This is the iron of a three-phase alternator stator; 2,000 are needed a year. Radii are from the axis.

- A plain frame bore of 327 mm is shrunk on and takes 62 Nm. A 3 mm wide shoulder carries the lower face.
- Nine M6 bolts, 40° apart on a 320 mm circle, pass between core and frame.
- The rotor has 20 poles, 237 mm diameter, a 1.5 mm gap and 0.61 T peak. Carry at least 1.25 mWb a pole at 83 Hz, with teeth below 1.6 T.
- Provide 63 evenly spaced slots. Inside a 0.25 mm lining each needs 136 mm² for wire. Single 1.2 mm wires enter from the bore.
- Three slots, 120° apart, stay empty. The others hold a closing strip, captive both ways: face at radius 120.5 mm, 2.4 mm wide; 4.5 mm wide at 121.55 mm; 3.5 mm wide at its back, 123 mm.

The alternating flux calls for thin insulated sheets: M400-50A, 0.5 mm, stamped, since 2,000 stacks need about 360,000 of them. A 90 mm stack carries 1.32 mWb a pole.

Teeth are 6 mm wide and parallel, at 0.61 × 11.97 / 6 = 1.22 T. Slots 25 mm deep then leave 139 mm² inside the lining. The 3 mm mouth passes the wire between two film edges.

In 60 slots the tooth tips form a dovetail. Lips leave 3.96 mm behind the 4.5 mm strip, and the flanks grip it by about 0.025 mm a side. The three empty slots have plain 45° shoulders.

Six TIG seams join the sheets in grooves 2.5 mm deep, their beads 1 mm below the frame seat. Weld drops stand proud on the top face only, so the lower one sits flat. Nine half-round grooves of 6.75 mm radius clear the bolts by 0.25 mm at the floor. One off-centre notch keeps every sheet the same way round.

CAD program (CadQuery, mm):

```python
"""Core. Welded stack of laminations; its outside is the seat for the alternator's frame."""

from math import cos, radians, sin, tan
import cadquery as cq

CORE_D, BORE_D, STACK = 327, 240, 90
SLOTS, BARE_EVERY = 63, 21  # three bare slots weaken the cogging
SLOT_DEPTH, TOOTH, MOUTH = 25, 6, 3
TIP, SHOULDER = 0.8, 1.6  # a tooth tip's edge, and the slope of 45 degrees behind it
BOLT_GROOVES, BOLT_GROOVE_D, BOLT_GROOVE_AT = 9, 13.5, 1.5
SEAMS, SEAM_W, SEAM_DEPTH, BEAD_H, SEAM_AT = 6, 5.5, 2.5, 1.5, -26  # TIG seams
SEAM_END_D, SEAM_END_H, SEAM_END_SUNK = 5, 1, 0.8
NOTCH_W, NOTCH_DEPTH, NOTCH_AT = 11, 3, -51.5
WEDGE_W = 4.5
WEDGE_T = 2.5
WEDGE_SUNK = 0.5
WEDGE_BACK, WEDGE_TIGHT = 3.5, 0.04  # its back is narrower, and is driven into a dovetail between the tooth tips
PITCH = 360 / SLOTS
HALF = radians(PITCH / 2)
BARE_AT = 90 - 5 * PITCH
TIP_R = BORE_D / 2 + TIP
WEDGE_R = BORE_D / 2 + WEDGE_SUNK
FLAP_R = WEDGE_R + WEDGE_T
BOTTOM_R = BORE_D / 2 + SLOT_DEPTH
WOUND = [k for k in range(SLOTS) if k % BARE_EVERY]


def flank(x):
    """Half the slot's width at x, between parallel-sided teeth."""
    return x * tan(HALF) - TOOTH / 2 / cos(HALF)


def slot_bottom():
    """Three points of the slot's round bottom."""
    y = flank(BOTTOM_R) * (1 - sin(HALF))
    x = BOTTOM_R - y * (1 + sin(HALF)) / cos(HALF)
    return (x, -y), (BOTTOM_R, 0), (x, y)


def slot_outline(wedged):
    """A pear-shaped slot. Where it takes a wedge, two lips reach half way over the wedge's back bevels."""
    if wedged:
        edge, back = ((WEDGE_R + x - WEDGE_TIGHT / 2, y - WEDGE_TIGHT / 2) for x, y in wedge_side()[1:])
        middle = ((edge[0] + back[0]) / 2, (edge[1] + back[1]) / 2)
        neck = [edge, middle, (FLAP_R, flank(FLAP_R))]
    else:
        neck = [(TIP_R + SHOULDER, flank(TIP_R + SHOULDER))]
    start, bottom, end = slot_bottom()
    side = [(BORE_D / 2 - TIP, MOUTH / 2), (TIP_R, MOUTH / 2), *neck, end]
    return (
        cq.Workplane("XY", origin=(0, 0, -STACK / 2))
        .polyline(side[::-1] + [(x, -y) for x, y in side])
        .threePointArc(bottom, end)
        .close()
    )


def wedge_side():
    """Corners of one side of the strip: at its face, at its widest and at its back."""
    face = MOUTH / 2 - TIP + WEDGE_SUNK
    return [(0, face), (WEDGE_W / 2 - face, WEDGE_W / 2), (WEDGE_T, WEDGE_BACK / 2)]


wound_slot = slot_outline(True).extrude(STACK)
bare_slot = slot_outline(False).extrude(STACK)
slots = cq.Workplane("XY").newObject(
    [
        (wound_slot if k in WOUND else bare_slot).rotate((0, 0, 0), (0, 0, 1), BARE_AT - k * PITCH).val()
        for k in range(SLOTS)
    ]
)
seam = (
    cq.Workplane("XY", origin=(0, 0, -STACK / 2))
    .moveTo(-SEAM_DEPTH, SEAM_W / 2)
    .threePointArc((BEAD_H - SEAM_DEPTH, 0), (-SEAM_DEPTH, -SEAM_W / 2))
    .lineTo(SEAM_DEPTH, -SEAM_W / 2)
    .lineTo(SEAM_DEPTH, SEAM_W / 2)
    .close()
    .extrude(STACK)
    .val()
)
seams = (
    cq.Workplane("XY")
    .polarArray(CORE_D / 2, SEAM_AT, 360, SEAMS)
    .eachpoint(lambda loc: seam.moved(loc))
)
bolt_grooves = (
    cq.Workplane("XY", origin=(0, 0, -STACK / 2))
    .polarArray(CORE_D / 2, BOLT_GROOVE_AT, 360, BOLT_GROOVES)
    .circle(BOLT_GROOVE_D / 2)
    .extrude(STACK)
)
notch = (
    cq.Workplane("XY", origin=(0, 0, -STACK / 2))
    .polarArray(CORE_D / 2, NOTCH_AT, 360, 1)
    .rect(2 * NOTCH_DEPTH, NOTCH_W)
    .extrude(STACK)
)
# Each seam ends in a drop of weld on the top sheet, clear of the seat
seam_ends = (
    cq.Workplane("XY", origin=(0, 0, STACK / 2 + SEAM_END_H - SEAM_END_D / 2))
    .polarArray((CORE_D - SEAM_END_D) / 2 - SEAM_END_SUNK, SEAM_AT, 360, SEAMS)
    .sphere(SEAM_END_D / 2, combine=False)
)
core = (
    cq.Workplane("XY", origin=(0, 0, -STACK / 2))
    .circle(CORE_D / 2)
    .circle(BORE_D / 2)
    .extrude(STACK)
    .cut(bolt_grooves)
    .cut(seams)
    .cut(notch)
    .cut(slots)
    .union(seam_ends)
)

result = core
```
